Design the plate that holds the lower bearing unit of a vertical ball screw, in the lift of a clean-room wafer robot. Positions are from the screw's axis, x to the right and y to the back.
- Bearing unit (bought), fitted from below: a 34 mm pilot, and a 10 mm thick flange with holes for four M4 x 16 screws on a 42 mm circle, at 45° to x.
- The plate's underside rests on three pillars, 10 mm across, at (-31, 0), (4, 32) and (18, -30). An M4 screw runs down through each.
- At assembly the screw takes its line from the lift's rails, so the plate must be able to shift by 0.2 mm before it is clamped.
- Thrust along the screw: an estimated 1.6 kN up or down, when the lift runs into a stop.
- A round cover allows 99.6 mm radius about (-68, -18).
- Yearly need: 300.

The bearing unit must sit square and pass its thrust to three pillars. I mill the plate from 6061-T6 and bore the 34 mm seat in the same set-up as the holes. The seat has a lead-in below, where the unit enters.

The outline is a hub with three arms. At 27 mm radius the hub keeps 4 mm of metal outside the M4 threads, and it stays 2.3 mm inside the cover. The arms end in 7 mm radii, 2 mm wider all round than the pillars.

The pillars don't stand evenly about the screw. The front one takes the most, 38% of the thrust: 0.38 x 1,600 = 610 N.

The plate is 8 mm thick. The unit's screws reach 16 - 10 = 6 mm into it, one and a half diameters, and don't come out on top. The pillar holes are 4.5 mm, so the plate can shift 0.25 mm each way round the M4 screws until the ball screw is in line.

The part in CadQuery (millimetres):

```python
"""Screw plate."""

import math
import cadquery as cq


def polar(r, angle, about=(0, 0)):
    return about[0] + r * math.cos(math.radians(angle)), about[1] + r * math.sin(math.radians(angle))


def circle_of(d, count, start=0, about=(0, 0)):
    return [polar(d / 2, start + 360 * k / count, about) for k in range(count)]


UNC4 = 2.845
CLEAR = {2: 2.4, 2.5: 2.9, UNC4: 3.2, 3: 3.4, 4: 4.5, 5: 5.5, 6: 6.6}
EDGE = 0.3  # lead-in of the bored seat
SUPPORT_PILOT = 34
SUPPORT_SCREWS = circle_of(42, 4, 45)
SCREW_PLATE_T = 8
SCREW_PILLARS = [(-31, 0), (4, 32), (18, -30)]


def taut_band(circles):
    """The outline of a taut band round circles (x, y, r), taken anticlockwise."""
    ring = list(zip(circles, circles[1:] + circles[:1]))
    normals = [math.degrees(math.atan2(b[1] - a[1], b[0] - a[0]) - math.acos((a[2] - b[2]) / math.dist(a[:2], b[:2]))) for a, b in ring]
    outline = cq.Workplane("XY").moveTo(*polar(circles[0][2], normals[0], circles[0]))
    for (a, b), n, m in zip(ring, normals, normals[1:] + normals[:1]):
        outline = outline.lineTo(*polar(b[2], n, b)).threePointArc(
            polar(b[2], n + ((m - n) % 360) / 2, b), polar(b[2], m, b)
        )
    return outline.close()


(left, back, front), hub = [(*p, 7) for p in SCREW_PILLARS], (0, 0, 27)
plate = (
    taut_band([left, hub, front, hub, back])
    .extrude(SCREW_PLATE_T)
    .faces(">Z")
    .workplane(origin=(0, 0, SCREW_PLATE_T))
    .hole(SUPPORT_PILOT)
    .pushPoints(SUPPORT_SCREWS)
    .hole(4)
    .pushPoints(SCREW_PILLARS)
    .hole(CLEAR[4])
    # lead-in of the pilot's seat, on the underside
    .edges(cq.selectors.NearestToPointSelector((0, 0, 0)))
    .chamfer(EDGE)
)

result = plate
```
